One end of a cylindrical battery case in a rescue lifebuoy is closed by this part. The case is a tube with an 87 mm bore, 90 mm outside, its mouth flared over the first 2 mm; an 83 x 2.5 mm O-ring makes the seal. Two M4 tie rods, 37 mm either side of the axis, stand 10 mm beyond the tube's end and take sealing nuts tightened to 0.5 N m. A cable gland M16 x 1.5, 19 mm across flats, and a pressure vent M12 x 1.5, 16 mm across flats, must be fitted. The vent opens at 0.3 bar from within, and sea water may stand 1 m deep outside. Yearly need: 1,200.

A round lid with a precise O-ring groove is a turning job: sawn 6061 disc, with spigot and groove cut in one chucking so that they run true, then drilled and tapped in a jig and anodised.

The spigot is 86.7 mm across and 10 mm long, with 0.15 mm of play a side in the tube. The groove's floor is 83 mm, which squeezes the ring by 0.5 mm. It starts 4 mm from the shoulder, so the ring seals beyond the flared mouth. The spigot is hollowed to 80 mm for room and weight, leaving 1.5 mm under the groove.

Pressure asks little: 0.3 bar pushes with 180 N, or 90 N a rod. The 5 mm plate is there for the gland's thread, which gets three turns. Gland and vent sit 22 mm either side of the axis, square to the rods, so a spanner fits on each. The rim is 89.6 mm, just inside the tube's outside.

The model, in build123d:

```python
"""Battery cap."""

from build123d import *

M4_CLOSE = 4.3
GLAND_X = 22
GLAND_D = 16
TUBE_D = 90
TUBE_WALL = 1.5
TUBE_PLAY = 0.15
CASE_RING, CASE_GROOVE_W, CASE_GROOVE_AT = (83, 2.5), 3.3, 4  # O-ring bore and cord, squeezed by 0.5; its groove's width, and distance from the tube's end
CAP_T, CAP_SPIGOT_L, CAP_BORE, CASE_VENT_D = 5, 10, 80, 12
ROD_Y = 37


def profile(*points):
    """A closed half section (radius, z) to revolve."""
    return Face(Wire.make_polygon([(r, 0, z) for r, z in points]))


ROD_HOLES = [(0, ROD_Y), (0, -ROD_Y)]
TUBE_SEAT_R = TUBE_D / 2 - TUBE_WALL - TUBE_PLAY
CAP_SPIGOT = [(TUBE_SEAT_R - 1, -CAP_SPIGOT_L), (TUBE_SEAT_R, 1 - CAP_SPIGOT_L), (TUBE_SEAT_R, 0), (TUBE_D / 2 - 0.2, 0)]
CAP_RIM = [(TUBE_D / 2 - 2.2, CAP_T), (TUBE_D / 2 - 0.2, CAP_T - 2)]


def case_groove(z):
    return profile((CASE_RING[0] / 2, z), (TUBE_D / 2, z), (TUBE_D / 2, z + CASE_GROOVE_W), (CASE_RING[0] / 2, z + CASE_GROOVE_W))


with BuildPart() as cap:
    revolve(profile((0, 0), (CAP_BORE / 2, 0), (CAP_BORE / 2, -CAP_SPIGOT_L), *CAP_SPIGOT, *CAP_RIM[::-1], (0, CAP_T)), Axis.Z)
    revolve(case_groove(-CASE_GROOVE_AT - CASE_GROOVE_W), Axis.Z, mode=Mode.SUBTRACT)
    for places, d in ((ROD_HOLES, M4_CLOSE), ([(GLAND_X, 0)], GLAND_D), ([(-GLAND_X, 0)], CASE_VENT_D)):  # M16 x 1.5 and M12 x 1.5
        with Locations(*places):
            Hole(d / 2)

result = cap.part
```
